We are building a three-phase, two-pole induction motor into a milling spindle: 0.32 Nm at 24,000 rpm, fed at a little over 400 Hz. Your part is the core that carries the winding. We need 200 a year and cannot pay for a press tool.

The rotor is 30 mm in diameter with a 46 mm long core, and the air gap should be 0.25 mm. Plan for a peak gap field of 0.5 T. The core sits in an aluminium housing, in a 53.00 mm bore that runs 47 mm forward from a stop shoulder. The rotor core covers the first 46 mm from that shoulder.

The housing may reach 100 °C in use, and the core must not turn in it. For fitting it can be heated to 140 °C. The coils go in from the bore side, into 0.2 mm paper liners, and are held by wedges 2.9 mm wide.

At over 400 Hz a solid core would heat up with eddy currents, so it is a 46 mm stack of 0.35 mm M270-35A sheets. Laser cutting needs no press tool. The outside is ground after stacking.

Eighteen slots give three per pole and phase. The teeth are 2 mm wide with parallel sides. Each gathers the field of a 5.3 mm pitch, so it carries 0.5 × 5.3 / 2 = 1.3 T. The ring behind the slots is 5 mm thick and carries half a pole's flux, 0.5 × 15.25 / 5 = 1.5 T. At 4 mm it would be 1.9 T, close to saturation.

The slot mouths are 1.5 mm wide. They let the wires in, and the lips beside them overlap the 2.9 mm wedge by 0.7 mm on each side.

The bore is 30.5 mm for the air gap. The outside is 53.08 mm, a shrink fit. At 100 °C the aluminium outgrows the steel by 53 × 11.6e-6 × 80 = 0.05 mm, so the core still grips.

The part in CadQuery (millimetres):

```python
"""Stator core."""

import math
import cadquery as cq

STACK_H = 46
STATOR_D, STATOR_SHRINK, AIR_GAP = 53, 0.08, 0.25  # still tight with the housing at 100 C
SLOTS, TOOTH_W, SLOT_IN, SLOT_OUT, SLOT_MOUTH = 18, 2, 15.9, 21.5, 1.5
TIP_R, ROOT_R = 0.4, 0.8  # corners of a slot, at its mouth and its floor
ROTOR_D = 30
STATOR_BORE = ROTOR_D + 2 * AIR_GAP


def slot_half(radius):
    """Half the width of a stator slot between two parallel-sided teeth."""
    return radius * math.tan(math.pi / SLOTS) - TOOTH_W / 2 / math.cos(math.pi / SLOTS)


def slot_cutter():
    narrow, wide = slot_half(SLOT_IN), slot_half(SLOT_OUT)
    slot = (
        cq.Workplane("XY")
        .polyline([(SLOT_IN, -narrow), (SLOT_OUT, -wide), (SLOT_OUT, wide), (SLOT_IN, narrow)])
        .close()
        .extrude(STACK_H)
        .edges("|Z and <X").fillet(TIP_R)
        .edges("|Z and >X").fillet(ROOT_R)
    )
    mouth = cq.Workplane("XY").center(SLOT_IN, 0).rect(3, SLOT_MOUTH).extrude(STACK_H)
    return slot.union(mouth)


bore = STATOR_BORE
outside = STATOR_D + STATOR_SHRINK

slot = slot_cutter().val()
slots = (
    cq.Workplane("XY")
    .polarArray(0, 0, 360, SLOTS)
    .eachpoint(lambda loc: slot.moved(loc))
)

core = cq.Workplane("XY").circle(outside / 2).circle(bore / 2).extrude(STACK_H).cut(slots)

result = core
```
